At each end of its stroke an air-cylinder piston must land softly on a flat aluminium face. I want one part for both ends, 1,200 a year.

It sits in a round recess in the piston face, 34 mm across and 1.5 mm deep. At the recess floor there is an undercut 35.3 mm across and 0.85 mm wide. A 20 mm rod passes through the middle on one side. On that side the landing face has a bush 23 mm across at its centre, which must not be struck.

The blow is 7 kg at 500 mm/s, 0.88 J. Afterwards up to 1,963 N rests on the part. The gap between piston and landing face is 1.5 mm. Air has to reach the middle of the piston while it is parked, or it won't start. Lithium grease, −10 to 60 °C.

Softness decides the force of the blow, so this is a narrow ring of urethane at 80 Shore A: 34 mm outside, 26 mm inside, 3 mm thick. Half the thickness stands proud of the recess. The 26 mm bore clears both rod and bush.

Four grooves, 3 mm wide and 0.7 mm deep, cross the landing face and let air in to the middle. They leave 377 − 48 = 329 mm² in contact, so full thrust presses it by 1,963/329 = 6 MPa.

No screw or glue is needed: a bead 35 mm across and 0.7 mm thick snaps into the undercut, with a 0.3 mm chamfer to lead it in. A material this soft is awkward to turn to such a bead, and 1,200 a year carries a small mould, so it is injection moulded. The mould parts at the bead, and the gate is on the hidden face, where a trimmed sprue does no harm.

The model, in OpenSCAD:

```openscad
// Bumper. Its vents let the air reach the middle of the piston at the end of the stroke.

$fn = 96;
eps = 0.01;

EDGE = 0.3; // broken edges
BUMPER_D = 34;
BUMPER_ID = 26;
BUMPER_T = 3;
BEAD_D = 35;
BEAD_T = 0.7;
BUMPER_VENT_W = 3;
BUMPER_VENT_DEPTH = 0.7;

// A round piece, from corners [diameter, z], revolved about Z.
module revolved(corners) {
    rotate_extrude()
        polygon([for (c = corners) [c[0] / 2, c[1]]]);
}

module bumper() {
    difference() {
        revolved([
            [BUMPER_ID, 0],
            [BEAD_D - 2 * EDGE, 0],
            [BEAD_D, EDGE],
            [BEAD_D, BEAD_T],
            [BUMPER_D, BEAD_T],
            [BUMPER_D, BUMPER_T],
            [BUMPER_ID, BUMPER_T]
        ]);

        // vents across the top
        for (a = [45 : 90 : 315])
            rotate([0, 0, a])
                translate([BUMPER_ID / 4 + BUMPER_D / 4 - (BUMPER_D - BUMPER_ID) / 2,
                           -BUMPER_VENT_W / 2,
                           BUMPER_T - BUMPER_VENT_DEPTH])
                    cube([BUMPER_D - BUMPER_ID, BUMPER_VENT_W, BUMPER_VENT_DEPTH + eps]);
    }
}

bumper();
```
